This lid closes an ash vacuum cleaner's tank and carries motor, filter and cover. Datum: tank axis, floor; the front is at 180°.

- Tank rim: radius 149.5 to 156, top at 333; foam seal 6 x 10.
- Two latch hooks at ±90°, 75 wide, pull down at height 344.5, radius 159 to 162, 225 N each.
- Filter seal: radius 106 to 111, top at 306.5. Two filter hooks, 19 wide, at ±90°, radius 118 to 121, height 311.
- Motor gasket: radius 69.3, floor 330; air inlet 52. Hood: four 4.2 screws, radius 82, every 90° from 63°.
- Cover: six 4.2 screws from below at ±30°, ±76°, ±130°, radius 122, 130, 131, seats 446, 413, 422.
- Cleaning valve at x -89, passage 18 x 44. Button pivots, 4.4, at x -154.5, height 356.
- Switch 12 x 20: radius 98, -144°. Cord clamp: radius 112, -51°.
- Blowing flap: sprung, turns on a 4.3 shaft at radius 121.6, 94.9°, foot at 323.
- Cord sleeve: neck 11, -51°, height 376. Parking slot: 56 wide, -128°, foot at 369.
- Vacuum 20.5 kPa; mains parts above.
- 60,000 a year.

Vacuum presses on the lid with 20.5 kPa x π x 0.153² = 1.5 kN, and live parts sit on it. It is one injection moulding in flame-retardant PP, since so many seats must keep their places to each other.

The floor is 3 mm thick. Nine ribs above it brace the outer zone; below, eleven run from a hub round the inlet to the filter's collar. The collar's 2.2 mm edge sinks 1.5 mm into the filter seal.

The rim's groove holds the foam strip. Beside it a ring ends 1 mm above the tank's curl and lands there under vacuum, so that the foam is not crushed further. At the latches the side wall is cut down to 344.5 as a ledge for the hooks.

Six hollow towers, 15 mm across at the top, take the cover's screws from below. Their cores keep the walls even. Half of a partition stands on the floor, to part exhaust from wiring. Two slides form the windows for the filter hooks.

CAD program (CadQuery, mm):

```python
"""Tank lid."""

import math
import cadquery as cq

WALL, PLAY = 2.5, 0.3
DRAFT, SLIGHT, DEEP = 0.7, 0.55, 1  # of walls, of pins and ribs, and of deep cores
SCREW = 4.2
PILOT = 3.35
SMALL_PILOT = 2.8
PORT_FACE = 169
LEDGE = 344.5
POCKET_HALF = 39
LATCH_SIDES = (0, 180)
LID_Z, SEAM, NOSE_SEAM = 327, 376, 358
LID_SIDE = [(159, LID_Z), (163.5, 355.5), (164, SEAM + 5)]
LID_NOSE = [(PORT_FACE, LID_Z), (172.8, 352.5), (173.3, SEAM + 3)]
SEAM_LINE = [(-200, NOSE_SEAM), (-138, NOSE_SEAM), (-125, SEAM), (200, SEAM)]
PARK_AT, PARK_HALF, PARK_FOOT = -128, 28, 369
FLOOR = 330
GROOVE = 338.5
SPIGOT_R = 148.5
LAP_R = 162.6
LAP = 3
STOP_R = (153.9, 155.3)
STOP_Z = 333.8
COLLAR_R, COLLAR_Z, TAB_Y, SILL, FLOOR_RIBS = 110, 305, 118, 311, 11
TOWERS = [(r, side * a, top) for r, a, top in ((122, 30, 446), (130, 76, 413), (131, 130, 422)) for side in (1, -1)]
LID_RIBS = (-128, -100, -76, -30, 0, 30, 53, 76, 140)
PARTITION, PARTITION_Z = [(170, -83), (110, -83), (48, -46), (-20, 60), (-10, 123.5), (110, 83), (170, 83)], 413
CREASE = 408
NOSE_FLANK = [(28, -6.2, 1), (55, 5, 10), (60, 11, 11.7)]  # y, how far the profile has sunk, how far back it stands
SOCKET, SOCKET_R, SOCKET_FLOOR, SOCKET_TAPER = (-47, -122), 18.9, 408, 2  # the end of a 38 mm tube wedges in it and is shut
BLOW_AT, BLOW_Z, BLOW_R, BLOW_FLANGE = 108, 406.5, 26, 125.7
CORD_AT = -51
SLEEVE_NECK = 11
HOOD_R = 72
HOOD_TOP = 448
DUCT_END = 124
DUCT_HALF = 33
DUCT_TOP = 431
HOOD_SCREWS = [(82, a) for a in (45, 135, 225, 315)]
FLAP_OFF = 5.5
FLAP_Z = (353, DUCT_TOP - 0.5)
FLAP_TAIL = (14, 44)
FLAP_PIN, FLAP_SHAFT, FLAP_FOOT = (DUCT_END - FLAP_OFF, FLAP_OFF - DUCT_HALF), 4.3, 7
COIL_R = 2.8
COIL_WIRE = 0.6
COIL_LEG = 16
COIL_Z = 344
VALVE_X = -89
VALVE_BORE = (18, 44)
VALVE_LAP = 3.5
VALVE_SEAT = 325
STEM = 8
GUIDE = 13
GUIDE_Z = (332, 342)
BUTTON_PIN = (-154.5, 356)
CRADLE_Y = 36
CLAMP_R = 112
CLAMP_Z = 346
CLAMP_PITCH = 18
INLET = 52
SAFETY_BODY = (12, 20)
FILTER_TOP = 301.5
FILTER_LIFT = 1
GRIP_HALF = 9.5
SAFETY_R = 98
SAFETY_AT = -144


def tan(angle):
    return math.tan(math.radians(angle))


def pos(x=0, y=0, z=0):
    return cq.Location((x, y, z))


def turn(angle):
    return cq.Location((0, 0, 0), (0, 0, 1), angle)


def polar(r, angle, z=0):
    """A place r out from the tank's axis; its x points outward."""
    return turn(angle) * pos(r, 0, z)


def radial(angle, z=0):
    """A place on the tank's axis; its z points outward and its y up."""
    return turn(angle) * cq.Location(cq.Plane.named("YZ")) * pos(0, z)


def rect(w, h, r=0, x=0, y=0):
    return [(x + u * w / 2, y + v * h / 2, r) for u, v in ((-1, -1), (1, -1), (1, 1), (-1, 1))]


def mirrored(points):
    return points + [(-x, *rest) for x, *rest in reversed(points)]


def inset(points, t):
    """The same run of corners, t further to its left."""
    run = [cq.Vector(p[:2]) for p in points]
    ways = [(b - a).normalized() for a, b in zip(run, run[1:])]
    moved = []
    for p, at, a, b in zip(points, run, ways[:1] + ways, ways + ways[-1:]):
        at = at + cq.Vector(-a.y - b.y, a.x + b.x) * (t / (1 + a.dot(b)))
        moved.append((at.x, at.y, *(r and max(r - t * math.copysign(1, a.cross(b).z), 0.1) for r in p[2:])))
    return moved


def band(points, t):
    return points + inset(points, t)[::-1]


def filled(points, t=0, foot=300):
    """A profile, t further in, closed along the axis and down to a foot."""
    line = inset(points, t)
    return [(0, foot), (line[0][0], foot), *line, (0, line[-1][1])]


def outline(points, plane="XY"):
    """Draws a closed run of corners, rounding those that have a radius."""
    run = [cq.Vector(p[:2]) for p in points]
    path = None
    for p, at, before, after in zip(points, run, run[-1:] + run, run[1:] + run[:1]):
        r = p[2] if len(p) > 2 else 0
        start = at
        if r:
            a, b = (before - at).normalized(), (after - at).normalized()
            half = a.getAngle(b) / 2
            start, end = at + a * (r / math.tan(half)), at + b * (r / math.tan(half))
            middle = at + (a + b).normalized() * (r / math.sin(half) - r)
        if path is None:
            path = cq.Workplane(plane).moveTo(start.x, start.y)
        else:
            path = path.lineTo(start.x, start.y)
        if r:
            path = path.threePointArc((middle.x, middle.y), (end.x, end.y))
    return path.close()


def placed(body, *at):
    """The body at each of the places."""
    return cq.Workplane().newObject([body.val().moved(place) for place in at or [pos()]])


def spin(points, *at):
    return placed(outline(points, "XZ").revolve(360, (0, 0), (0, 1)), *at)


def pad(points, length, draft=0, *at):
    """Extrudes corners, narrowing by the draft; a negative length runs backward."""
    base = outline(points)
    if not draft:
        return placed(base.extrude(length), *at)
    area = sum(a[0] * b[1] - a[1] * b[0] for a, b in zip(points, points[1:] + points[:1]))
    end = inset(points[-1:] + points + points[:1], math.copysign(length, area) * tan(draft))[1:-1]
    solid = cq.Solid.makeLoft([base.val(), outline(end).val().moved(pos(0, 0, length))], True)
    return placed(cq.Workplane(obj=solid), *at)


def through(points, half, at):
    """Extrudes an outline equally to both sides."""
    return pad(points, 2 * half, 0, at * pos(0, 0, -half))


def post(d, length, draft=0, *at):
    """A round boss or hole, d across where it starts."""
    return spin([(0, 0), (d / 2, 0), (d / 2 - abs(length) * tan(draft), length), (0, length)], *at)


def ring(inner, outer, z, length, draft=0):
    lean = abs(length) * tan(draft)
    return spin([(inner, z), (outer, z), (outer - lean, z + length), (inner + lean, z + length)])


BLOW = radial(BLOW_AT, BLOW_Z)
FRONT = radial(-90)
SIDES = [turn(a) for a in LATCH_SIDES]
DUCT = turn(BLOW_AT)
COIL = DUCT * pos(*FLAP_PIN, COIL_Z) * turn(192.7)
POCKETS = [*((a - 90, POCKET_HALF, 149.5) for a in LATCH_SIDES), (PARK_AT, PARK_HALF, 155.5)]  # angle, half width, back wall
TAB_WINDOW = rect(2 * GRIP_HALF + 1, 10, 0, 0, SILL + 5)


def nose(profile, t):
    """The bulge at the front: a profile turned about the tank's axis, its flanks bevelled back into the side."""
    sections = []
    for y, sunk, back in [(-y, *rest) for y, *rest in NOSE_FLANK[::-1]] + NOSE_FLANK:
        line = inset(profile, sunk + 1.1 * t)
        side = [(45, 300), (line[0][0], 300), *line, (45, line[-1][1])]
        sections.append(outline(side, "XZ").val().moved(turn(180) * pos(-back, math.copysign(t / 4, y) - y)))
    bulge = cq.Workplane(obj=cq.Solid.makeLoft(sections, True))
    return bulge.intersect(spin(filled(profile, t, 310)))


def lid_body(t):
    return (
        spin(filled(LID_SIDE, t, 310))
        .union(nose(LID_NOSE, t))
        .intersect(post(400, 100, 0, pos(0, 0, GROOVE + WALL if t else LID_Z)))
    )


def pocket(half, r, length, draft, *at):
    """A pocket in the lid's side, from its back wall outward."""
    return placed(pad(rect(200, 2 * half, 0, 100), length, draft).cut(post(2 * r, length, -draft)), *at)


def lap():
    """The lid's wall rises inside the cover's, which centres the cover and closes the seam"""
    step = post(2 * LAP_R, 1 + LAP, 4, pos(0, 0, SEAM - 1))
    return step.intersect(pad(rect(300, 400, 0, 151 + SEAM_LINE[2][0]), 400))


def lid_openings():
    """Where the lid's wall is left out: over each latch's ledge, at the parking slot and for the cord."""
    top = SEAM + LAP + 1
    park = mirrored([(14, PARK_FOOT, 3), (PARK_HALF - 0.5, SEAM - 1), (PARK_HALF - 0.4, top)])
    cord = mirrored([(SLEEVE_NECK / 2, SEAM - SLEEVE_NECK / 2, SLEEVE_NECK / 2 - 0.05), (SLEEVE_NECK / 2 + 0.1, top)])
    return (
        pad(park, 40, 0, radial(PARK_AT) * pos(0, 0, 156))
        .union(pad(cord, 40, 0, radial(CORD_AT) * pos(0, 0, 156)))
        .union(pocket(POCKET_HALF + 0.5, 155, LEDGE - top, DRAFT, *(polar(0, a - 90, top) for a in LATCH_SIDES)))
    )


def partition(z, length):
    """Lid and cover each carry half of a wall that leads the exhaust to the grille and keeps it, and fingers, from the wiring"""
    return pad(band(PARTITION, 1.4), length, -SLIGHT, pos(0, 0, z))


def inner_walls():
    """The lid's half of the partition, and the walls that close the latch pockets and the parking slot up to the cover."""
    walls = partition(PARTITION_Z, FLOOR - PARTITION_Z).cut(placed(hood_body(WALL + 0.1, -SLIGHT), DUCT))
    for angle, half, r in POCKETS:
        walls = walls.union(pocket(half + 3.4, r - 3.2, 95, SLIGHT, polar(0, angle, GROOVE + 1.5)))
        walls = walls.cut(pocket(half + 1, r - 1, -97, SLIGHT, polar(0, angle, GROOVE + 98)))
    room = [(0, FLOOR), (159, FLOOR), (162, 356), (162, SEAM + LAP), (160.8, SEAM + LAP), (158.2, CREASE), (151.5, 427), (140, 434.2), (0, 434.2)]
    return (
        walls.intersect(spin(room))
        .cut(post(2 * (SOCKET_R + WALL + 0.6), 35, -SOCKET_TAPER, pos(*SOCKET, SOCKET_FLOOR - 3.5)))
        .cut(post(2 * BLOW_R + 1, 50, 0, BLOW * pos(0, 0, BLOW_FLANGE)))
        .cut(pad(mirrored([(BLOW_R + 6.3, -10.5), (BLOW_R + 7, 30)]), 50, 0, BLOW * pos(0, 0, BLOW_FLANGE)))
    )


def valve_plan(wider):
    w, length = (size + 2 * wider for size in VALVE_BORE)
    return rect(w, length, w / 2 - 0.1)


def hood_body(t, draft=DEEP):
    duct = rect(DUCT_END + t, 2 * (DUCT_HALF + t), 1 + t, (DUCT_END + t) / 2)
    return post(2 * (HOOD_R + t), HOOD_TOP + t - FLOOR, draft, pos(0, 0, FLOOR)).union(
        pad(duct, DUCT_TOP + t - FLOOR, draft, pos(0, 0, FLOOR))
    )


top, under, valve, saddle = pos(0, 0, FLOOR), pos(0, 0, LID_Z), pos(VALVE_X, 0, LID_Z), polar(CLAMP_R, CORD_AT, FLOOR)
hood_bosses, flap_boss, bearing = [DUCT * polar(*at) for at in HOOD_SCREWS], DUCT * pos(*FLAP_PIN), COIL_Z - COIL_WIRE / 2
clamp_bosses = [saddle * pos(0, s * CLAMP_PITCH / 2) for s in (1, -1)]

room = (
    lid_body(WALL)
    .union(post(2 * (SPIGOT_R - WALL), 12, -DRAFT, top))
    .cut(pad(rect(56, 2.2, 0, 120), 22, DRAFT, *(polar(0, angle, FLOOR - 1) for angle in LID_RIBS)))  # ribs against the vacuum
)

# beads beside the latches
beads = [side * pos(s * (POCKET_HALF + 1.3), -158, SEAM) for side in SIDES for s in (1, -1)]
lid = lid_body(0).union(pad(rect(4.8, 5.4, 1.2), LID_Z - SEAM, DRAFT, *beads))
lid = (
    lid.cut(through(SEAM_LINE + [(200, 400), (-200, 400)], 200, FRONT).cut(lap()))
    .cut(room)
    .union(inner_walls())
    .cut(lid_openings())
)

# groove for the seal
groove = (
    post(2 * LID_SIDE[0][0] - 4, GROOVE - LID_Z, DRAFT, under)
    .union(pad(mirrored([(54, -140), (53, -149), (43, -161.3), (22, -165.5)]), GROOVE - LID_Z, DRAFT, turn(-90) * under))
    .cut(post(2 * SPIGOT_R, 12, -DRAFT, under))
    .cut(ring(*STOP_R, GROOVE, STOP_Z - GROOVE, DRAFT))
)
lid = lid.cut(groove)

# under the floor: filter collar, hub, ribs with stops for the filter, catch tabs, valve seat and guides, blind bosses
spokes = [turn(-160 + 320 * i / (FLOOR_RIBS - 1)) for i in range(FLOOR_RIBS)]
below = (
    ring(COLLAR_R - 2.7, COLLAR_R, LID_Z, COLLAR_Z - LID_Z, DRAFT)
    .union(ring(INLET / 2, INLET / 2 + 3, LID_Z, COLLAR_Z + 3 - LID_Z, DRAFT))
    .union(
        pad(
            rect(COLLAR_R - INLET / 2 - 2, 2.3, 0, (COLLAR_R + INLET / 2) / 2),
            COLLAR_Z + 3 - LID_Z,
            DRAFT,
            *(spoke * under for spoke in spokes),
        )
    )
    .union(
        pad(
            rect(9, 1.7, 0, COLLAR_R - 9.5),
            FILTER_TOP + FILTER_LIFT - COLLAR_Z - 3,
            DRAFT,
            *(spoke * pos(0, 0, COLLAR_Z + 3) for spoke in spokes),
        )
    )
    .union(pad(rect(30, 2.8, 0, 0, -TAB_Y - 1.25), SILL - 8 - LID_Z, DRAFT, *(side * under for side in SIDES)))
    .cut(pad(TAB_WINDOW, 8, 0, *(side * FRONT * pos(0, 0, TAB_Y - 1) for side in SIDES)))
    .union(pad(valve_plan(1.5), VALVE_SEAT - LID_Z, 0, valve))
    .union(pad(rect(2, 6, 0, VALVE_BORE[0] / 2 + VALVE_LAP + 1.4), -15, DRAFT, *(pos(0, y) * valve for y in (-10, 10))))
    .union(post(8.6, -14, DRAFT, *(boss * under for boss in hood_bosses)))
    .union(post(8.6, FLOOR - FLAP_FOOT - 2.2 - LID_Z, DRAFT, flap_boss * under))
)
lid = lid.union(below).cut(pad(valve_plan(0), -8, -DRAFT, pos(VALVE_X, 0, FLOOR)))

# on the floor: button cradle, motor ring, valve guide, flap's bearing, cord saddle and screw towers
above = (
    pad(rect(2.4, 2 * CRADLE_Y, 0, VALVE_X - 22), 20, DRAFT, top)
    .union(pad(rect(61, 2.8, 0, -130.5), BUTTON_PIN[1] + 2.4 - FLOOR, DRAFT, *(pos(0, y, FLOOR) for y in (-CRADLE_Y, CRADLE_Y))))
    .cut(through(mirrored([(2.4, -2.3, 2.2), (2.5, 5)]), 50, FRONT * pos(*BUTTON_PIN)))
    .cut(ring(SPIGOT_R - 1, 200, LID_Z, GROOVE + 1 - LID_Z))
    .union(ring(HOOD_R - 2.7, HOOD_R - 0.5, FLOOR, 6, DRAFT))
    .union(pad(rect(VALVE_BORE[0] + 5, 2), 11, DRAFT, valve))
    .union(post(GUIDE, GUIDE_Z[1] - GUIDE_Z[0], DRAFT, pos(VALVE_X, 0, GUIDE_Z[0])))
    .union(pad(rect(2.4, CLAMP_PITCH), CLAMP_Z - FLOOR - 2.7, DRAFT, saddle))
    .union(post(8.6, bearing - FLOOR, DRAFT, flap_boss * top))
    # for the leg of the flap's spring
    .union(post(4, COIL_Z + 2 - FLOOR, DRAFT, COIL * pos(COIL_R + 2.14, 2 - COIL_LEG, FLOOR - COIL_Z)))
    # holds the sprung flap until the hood is on
    .union(pad(rect(2.7, 8, 0, 3.4, FLAP_TAIL[1] - 4), FLAP_Z[0] - 1 - FLOOR, DRAFT, flap_boss * top))
    .union(post(7.6, CLAMP_Z + 2.7 - FLOOR, DRAFT, *clamp_bosses))
    .union(pad(rect(22, 2), 12, DRAFT, *clamp_bosses))
)
for r, angle, z in TOWERS:
    above = above.union(post(15, FLOOR - z, -DEEP, polar(r, angle, z)))
lid = lid.union(above)

# holes
holes = (
    post(INLET, 5, 0, under)
    .union(post(STEM + 0.2, GUIDE_Z[1] - LID_Z, SLIGHT, valve))
    .union(post(FLAP_SHAFT + 2 * PLAY, FLOOR - FLAP_FOOT - bearing, SLIGHT, flap_boss * pos(0, 0, bearing)))
    .union(pad(rect(SAFETY_BODY[0] + 0.2, SAFETY_BODY[1] + 0.2), -3, 0, polar(SAFETY_R, SAFETY_AT, FLOOR)))
    .union(post(PILOT, -15, SLIGHT, *(boss * top for boss in hood_bosses)))
    .union(post(SMALL_PILOT, -17, SLIGHT, *(boss * pos(0, 0, CLAMP_Z + 2.7 - FLOOR) for boss in clamp_bosses)))
)
for r, angle, z in TOWERS:
    bore = [(0, LID_Z), (5.2 + (z - 3 - LID_Z) * tan(DEEP), LID_Z), (5.2, z - 3), (SCREW / 2 + 0.2, z - 3), (SCREW / 2 + 0.2, z), (0, z)]
    holes = holes.union(spin(bore, polar(r, angle)))
lid = lid.cut(holes)

result = lid
```
